- Joins a plugging gripper to a robot's tool flange and lets the gripper's lines out beside it.
- Origin: middle of the tool face; x across it, z away from the robot.
- Tool flange: 76 mm across; M4 threads on a 58 mm circle at 0°, ±60° and ±120°; a 4 mm locating hole at 180°. A fixed ring starts 3 mm behind the face.
- Gripper: axis at x = −18. Its round spacer is 39 mm across at the joint and 42 mm further out. Four M5 screws on a 22 mm square come from the robot's side; two 4 mm dowels stand at y = ±12.5.
- Lines: four 3 mm hoses and three thin cables, out of a 50 mm bore, through a grommet for a 24 mm hole.
- Load: 8 kg, 20 N m of twist, 185 N of pressing force along the gripper's axis.
- 400 a year.

Gripper and lines share the face, so the adapter is a disc with the gripper's pattern on one side and the line hole on the other. The 24 mm hole is centred at x = 16 and starts at x = 4, 1 mm clear of the spacer's widest part.

The disc is 6061-T6, turned to 86 mm, then drilled and painted. It is 10 mm thick. That takes M5 heads, sunk 5.5 mm from behind, and M4 heads, sunk 4.5 mm from the front, so neither keeps its neighbour from lying flat. A rim reaches 2 mm back round the flange and centres the disc on its 76 mm edge. It has 0.04 mm of play there, and a 0.05 mm coat of paint would take 0.1 mm, so the rim's bore, both joint faces and the reamed holes are masked before painting. It stays 1 mm off the fixed ring.

Four M4 screws hold it, at ±60° and ±120°. The thread at 0° is left free, as the line hole lies there. A dowel at 180° fixes the angle, and two reamed holes take the gripper's dowels.

The model, in build123d:

```python
"""Flange adapter."""

import math
from typing import NamedTuple
from build123d import *

X, Y, Z = Vector(1, 0, 0), Vector(0, 1, 0), Vector(0, 0, 1)
CLEARANCE = {2.5: 2.9, 3: 3.4, 4: 4.5, 5: 5.5, 6: 6.6, 8: 9, 10: 11, 12: 13.5, 16: 18}
LEAD_IN = 0.5


class Holes(NamedTuple):
    """Like holes in one face; out points away from the material, sink is a counterbore's diameter and depth."""
    points: list
    out: Vector
    d: float
    depth: float
    kind: str = "clear"
    sink: tuple = (0, 0)
    pitch: float = 0
    through: bool = True


def clear(points, out, size, depth, sink=(0, 0)):
    return Holes([Vector(p) for p in points], out, CLEARANCE[size], depth, sink=sink)


def drilled(points, out, d, depth, sink=(0, 0)):
    return Holes([Vector(p) for p in points], out, d, depth, sink=sink)


def reamed(points, out, d, depth, through=False, sink=(0, 0)):
    return Holes([Vector(p) for p in points], out, d, depth, "ream", sink, 0, through)


def polar(r, angle):
    return r * math.cos(math.radians(angle)), r * math.sin(math.radians(angle))


def ring(centre, axis, d, count, start=0, skip=()):
    """A bolt circle about X, Y or Z; angles run from y to z, from x to z and from x to y."""
    u, v = (Y, Z) if axis.X else (X, Z) if axis.Y else (X, Y)
    return [Vector(centre) + u * a + v * b for a, b in (polar(d / 2, start + 360 * k / count) for k in range(count) if k not in skip)]


def frame(origin, z, x=None):
    return Location(Plane(origin=origin, x_dir=x, z_dir=z))


class Round(NamedTuple):
    """A turned shape along z: steps of (diameter, length) outside and inside, from z = start; nose is the far end's lead-in (radial, length), grooves are (z, width, diameter)."""
    outside: tuple
    inside: tuple = ()
    start: float = 0
    edge: float = LEAD_IN
    nose: tuple = ()
    grooves: tuple = ()


class Seat(NamedTuple):
    """A stepped bore from its chamfered mouth inward: (diameter, depth from the mouth); lead is the chamfer's width, slope its angle to the axis."""
    mouth: tuple
    out: Vector
    steps: tuple
    lead: float = LEAD_IN
    slope: float = 45


PLAY = 0.04
GRIPPER_DOWEL = (4, 16)
A6_SEAL = (76, 86, 5)
TOOL_CIRCLE = 58
TOOL_PIN = reamed([(-TOOL_CIRCLE / 2, 0, 0)], Z, 4, 6)
GRIPPER_X = -18
ADAPTER_D, ADAPTER_THICK, ADAPTER_RIM, CYLINDER_GRID = 86, 10, 2, 22  # ISO 21287, bore 20
CYLINDER_SPOTS = [(a * CYLINDER_GRID / 2, b * CYLINDER_GRID / 2) for a in (-1, 1) for b in (-1, 1)]
ADAPTER = Round(((ADAPTER_D, ADAPTER_THICK + ADAPTER_RIM),), start=-ADAPTER_RIM)
ADAPTER_SEAT = Seat((0, 0, -ADAPTER_RIM), -Z, ((A6_SEAL[0] + PLAY, ADAPTER_RIM),))
ADAPTER_HOLES = clear(ring((0, 0, ADAPTER_THICK), Z, TOOL_CIRCLE, 6, 0, (0, 3)), Z, 4, ADAPTER_THICK, (8, 4.5))
ADAPTER_TIES = clear([(GRIPPER_X + x, y, 0) for x, y in CYLINDER_SPOTS], -Z, 5, ADAPTER_THICK, (9.5, 5.5))
ADAPTER_PIN = reamed(TOOL_PIN.points, -Z, 4, ADAPTER_THICK, True)
ADAPTER_WAY = drilled([(16, 0, 0)], -Z, 24, ADAPTER_THICK)
STACK_PINS = (-12.5, 12.5)  # two dowels keep the gripper in its place on the disc
ADAPTER_PINS = reamed([(GRIPPER_X, y, ADAPTER_THICK) for y in STACK_PINS], Z, GRIPPER_DOWEL[0], ADAPTER_THICK, True)


def half_section(points):
    """(radius, z) points as a face to revolve about Z."""
    return Face(Wire.make_polygon([(r, 0, z) for r, z in points]))


def stepped(steps, start, edge, way):
    """The (radius, z) line of turned steps, with every outer corner chamfered; way is 1 outside and -1 in a bore."""
    line, z = [], start
    for k, (d, length) in enumerate(steps):
        r = d / 2
        line += [(r - way * edge, z), (r, z + edge)] if k == 0 or way * (d - steps[k - 1][0]) > 0 else [(r, z)]
        z += length
        line += [(r, z - edge), (r - way * edge, z)] if k == len(steps) - 1 or way * (d - steps[k + 1][0]) > 0 else [(r, z)]
    return line


def turned(shape):
    outside = stepped(shape.outside, shape.start, shape.edge, 1)
    if shape.nose:
        (r, _), (_, end) = outside[-2:]
        outside[-2:] = [(r, end - shape.nose[1]), (r - shape.nose[0], end)]
    for z, width, d in shape.grooves:
        k, r = next((k, r) for k, (r, at) in enumerate(outside) if at > z)
        outside[k:k] = [(r, z), (d / 2, z), (d / 2, z + width), (r, z + width)]
    inside = stepped(shape.inside, shape.start, shape.edge, -1) or [(0, outside[0][1]), (0, outside[-1][1])]
    return half_section(outside + inside[::-1])


def hole_line(h):
    (sink_d, sink_depth), r = h.sink, h.d / 2
    line = [(0, 0), (sink_d / 2, 0), (sink_d / 2, -sink_depth), (r, -sink_depth)] if sink_d else [(0, 0), (r, 0)]
    if h.through:
        return line + [(r, -h.depth), (0, -h.depth)]
    core, floor = (r - h.pitch / 2, h.depth + 2.5 * h.pitch) if h.kind == "tap" else (r - 0.1, h.depth + 1)
    return line + [(r, -h.depth), (core, -h.depth), (core, -floor), (0, -floor - core * math.tan(math.radians(20)))]


def bores(*features):
    """The solids that holes and stepped seats take away."""
    out = []
    for f in features:
        if isinstance(f, Seat):
            line, top = [(0, 0), (f.steps[0][0] / 2 + f.lead, 0)], f.lead / math.tan(math.radians(f.slope))
            for d, depth in f.steps:
                line, top = line + [(d / 2, -top), (d / 2, -depth)], depth
            line, points = line + [(0, -top)], [f.mouth]
        else:
            line, points = hole_line(f), f.points
        out += [Solid.revolve(half_section(line), 360, Axis.Z).moved(frame(p, f.out)) for p in points]
    return out


def round_piece(shape, *features):
    with BuildPart() as part:
        revolve(turned(shape), Axis.Z)
        if features:
            add(bores(*features), mode=Mode.SUBTRACT)
    return part.part


result = round_piece(ADAPTER, ADAPTER_SEAT, ADAPTER_HOLES, ADAPTER_TIES, ADAPTER_PIN, ADAPTER_PINS, ADAPTER_WAY)
```
